Cover the upper back of a running humanoid's torso. Datum: hip axis and middle plane; x forward, z up.

- Frame: rear edges at x = -62, y = ±92, with M4 threads at z = 430 and 545.
- Neighbouring covers: battery door up to z = 405, front covers from x = 0.3, collar from z = 656.6. Keep an even, narrow seam.
- Shoulder sleeves: 72 mm across, sticking out sideways at x = 0, z = 610.
- Two 50 mm fans at y = ±43, z = 541, rear faces at x = -65, bore 46 mm with a 22 mm hub. They need free air.
- An arm cable leaves on each side, just behind the sleeve. It flexes with the shoulder and must be held there.

The cover carries its own weight at 3 g and the pull of the cables. It comes off for access to the electronics, so it should be light and quick to remove. We need 20 a year.

Vents, cable holds and long screw posts on a faceted shell would need a mould with slides. At 20 a year I print it in PA12 and paint it, with a 2 mm wall because the area is large. Where the sides flare out at 45°, between z = 540 and 562, the wall is only 1.4 mm thick, which PA12 still prints soundly.

Four 13 mm posts reach from the shell to the frame's edges, so four M4 screws hold the whole cover. To take it off, the ties of the two arm cables are cut as well. Its edges stop at x = -0.3 and z = 405.6, which leaves 0.6 mm seams.

Behind each fan are five slots of 48 × 5 mm, together about 1,200 mm². The fan's own ring between bore and hub is about 1,280 mm², so the cover hardly throttles it. A 12 × 60 mm vent in each side adds air.

The shoulder openings leave 1 mm round the sleeves. A notch behind each, 20 mm high, leaves 14 mm between the sleeve and its rear edge for the arm cable, and a small tongue next to it takes a cable tie, so the moving loop does not pull at the wiring inside.

The part in CadQuery (millimetres):

```python
"""Back cover."""

import math
import cadquery as cq

SHOULDER_Z = 610
LEFT, RIGHT = 1, -1
GAP = 1
CLEARANCE = {2.5: 2.9, 3: 3.4, 4: 4.5, 5: 5.5, 6: 6.6, 8: 8.4}
COUNTERBORE = {3: 6.2, 4: 8, 5: 9.5, 6: 11}
SHELL = 2
SEAM = 0.6
CAGE_Y = (88, 96)
CAGE_X = (-62, 50)
TORSO_RINGS = [([(92, 50, 223), (56, 110, 223), (-62, 110, 223), (-99, 76, 223)], 0.12),
               ([(130, 50, 484), (62, 130, 540), (-64, 130, 540), (-103, 82, 520)], 0.12),
               ([(133, 52, 492), (58, 152, 562), (-62, 152, 562), (-103, 84, 545)], 0.12),
               ([(118, 54, 596), (56, 154, 610), (-62, 154, 610), (-101, 84, 605)], 0.12),
               ([(96, 50, 656), (48, 147, 656), (-54, 147, 656), (-95, 78, 656)], 0.15)]
DOOR_TOP = 405
COVER_BOSS = 13
SCREW_D, SCREW_GRIP, SCREW_SUNK = 4, 3, 70
COVER_SCREWS = [(y * sum(CAGE_Y) / 2, z) for y in (1, -1) for z in (430, 545)]
SIDE_VENT = (-71, 545, 12, 60)
BACK_VENTS = [(y, 521 + 10 * k) for y in (-43, 43) for k in range(5)]
BACK_VENT_SIZE = (48, 5)
ARM_CABLE_NOTCH, TIE_TONGUE = (-36, SHOULDER_Z, 28, 20), (-55, -50, 134, 152.5)
SLEEVE = (69, 72, 72)


def ring(corners, share, inset=0, rise=0):
    """A section of the torso: eight facets with blended corners."""
    left = [cq.Vector(x - math.copysign(inset * f, x), y - inset * g, z + rise)
            for (x, y, z), f, g in zip(corners, (1, 0.5, 0.5, 1), (0.4, 1, 1, 0.4))]
    points = left + [cq.Vector(p.x, -p.y, p.z) for p in reversed(left)]
    edges = []
    for before, point, after in zip(points[-1:] + points, points, points[1:] + points[:1]):
        start, end = point + (before - point) * share, point + (after - point) * share
        edges.append(cq.Edge.makeBezier([start, point, end]))
        edges.append(cq.Edge.makeLine(end, after + (point - after) * share))
    return cq.Wire.assembleEdges(edges)


def torso_body(inset=0):
    past = [-int(inset > 0)] + [0] * (len(TORSO_RINGS) - 2) + [int(inset > 0)]
    rings = [ring(corners, share, inset, rise) for (corners, share), rise in zip(TORSO_RINGS, past)]
    return cq.Workplane(obj=cq.Solid.makeLoft(rings, True))


def plug(d, start, end):
    """Cylinders between two stations of the screws' axes, measured from the joint face to the head."""
    return (cq.Workplane("YZ", origin=(CAGE_X[0] - start, 0, 0))
            .pushPoints(COVER_SCREWS).circle(d / 2).extrude(start - end))


# The part of the torso's shell inside an outline seen from the front, with its screw bosses.
outline = cq.Workplane("XY").box(200 - SEAM / 2, 400, 700 - DOOR_TOP - SEAM, centered=(False, True, False)).translate(
    (-200, 0, DOOR_TOP + SEAM))
bosses = plug(COVER_BOSS, 0, SCREW_GRIP + SCREW_SUNK).intersect(torso_body(SHELL / 2))
cover = (
    torso_body()
    .cut(torso_body(SHELL))
    .intersect(outline)
    .union(bosses)
    .cut(plug(CLEARANCE[SCREW_D], 0, SCREW_GRIP))
    .cut(plug(COUNTERBORE[SCREW_D], SCREW_GRIP, SCREW_GRIP + SCREW_SUNK))
)

cover = cover.cut(
    cq.Workplane("XZ").center(0, SHOULDER_Z).circle(SLEEVE[1] / 2 + GAP).extrude(200, both=True)
)

for side in (LEFT, RIGHT):
    plane = cq.Workplane("XZ", origin=(0, side * 104, 0))
    x, z, wide, high = ARM_CABLE_NOTCH
    notch = plane.center(x, z).rect(wide, high).extrude(-side * 96).edges("|Y").fillet(6)
    x, z, wide, high = SIDE_VENT
    vent = cq.Workplane("XZ", origin=(0, side * 104, 0)).center(x, z).slot2D(high, wide, 90).extrude(-side * 96)
    x0, x1, y0, y1 = TIE_TONGUE
    tongue = cq.Workplane("XY").box(x1 - x0, y1 - y0, 10).translate(
        ((x0 + x1) / 2, side * (y0 + y1) / 2, SHOULDER_Z))
    cover = cover.cut(notch).cut(vent).union(tongue)

cover = cover.cut(
    cq.Workplane("YZ", origin=(-200, 0, 0)).pushPoints(BACK_VENTS).slot2D(*BACK_VENT_SIZE).extrude(110)
)

result = cover
```
